- Holds a keyboard in front of a machine's control column.
- Datum: X = 0 at the column's left edge, Y = 0 at its face and positive towards the operator, Z = 0 on top of the bracket.
- Bracket: two upright steel wings, 2 mm thick, at X = 10 and 206, reaching to Y = 130. The shelf is fixed on their top edges for good.
- A hood swings past at X = -3. To the right the space is free.
- Keyboard: 322 x 128 mm, 33 mm high at the front. Its 3 mm lead must go down behind it to a socket below, at X = 37; the plug is 16 x 8 mm and may be fitted afterwards.
- Load: 200 N from someone leaning on the right-hand end.
- Indoors. Yearly need: 150.

The hood forces the shelf to the right, so it overhangs the bracket by 124 mm at the end where people lean. A flat 2 mm sheet there would sag up to 14 mm, as it also bends between the wings, and reach about 230 MPa under 200 N. I turn up a 32 mm lip at front and back. The channel section brings the stress down to about 21 MPa, and the lips also keep the keyboard from sliding off. Square corners on the lips could hurt someone who leans on the right-hand end or walks into it, so I round their four upper corners to 10 mm.

The shelf is 333 mm long, just over the keyboard, and 160 mm deep inside. That leaves about 30 mm behind the keys for the lead, which drops through a 14 mm hole with room for a grommet. The back lip stands 1 mm off the column.

It is DC01, laser cut with two bends, both to a 2 mm inside radius. It is welded to the bracket and then powder coated.

The model, in CadQuery:

```python
"""Shelf, in the machine's coordinates: the brief's datum lies at (236, -740, 955), and the operator stands toward -Y."""

import cadquery as cq

COLUMN_Y = -740
SHEET = 2
SHELF_X, SHELF_Y, SHELF_Z = (234, 567), -905, 955
SHELF_HOLE, GROMMET_D = (310, COLUMN_Y - 18, SHELF_Z), 14

length = SHELF_X[1] - SHELF_X[0]
depth = COLUMN_Y - 1 - SHELF_Y

inside = (
    cq.Workplane("XY", origin=(SHELF_X[0], SHELF_Y + SHEET, SHELF_Z + SHEET))
    .box(length, depth - 2 * SHEET, 32 - SHEET, centered=False)
    .edges("|X and <Z")
    .fillet(SHEET)
)

shelf = (
    cq.Workplane("XY", origin=(SHELF_X[0], SHELF_Y, SHELF_Z))
    .box(length, depth, 32, centered=False)
    .edges("|X and <Z")
    .fillet(2 * SHEET)
    .cut(inside)
)
shelf = shelf.edges("|Y and >Z").fillet(10)  # the lips' upper corners, where people lean and pass
shelf = shelf.cut(cq.Workplane("XY", origin=SHELF_HOLE).circle(GROMMET_D / 2).extrude(SHEET))  # the keyboard's lead

result = shelf
```
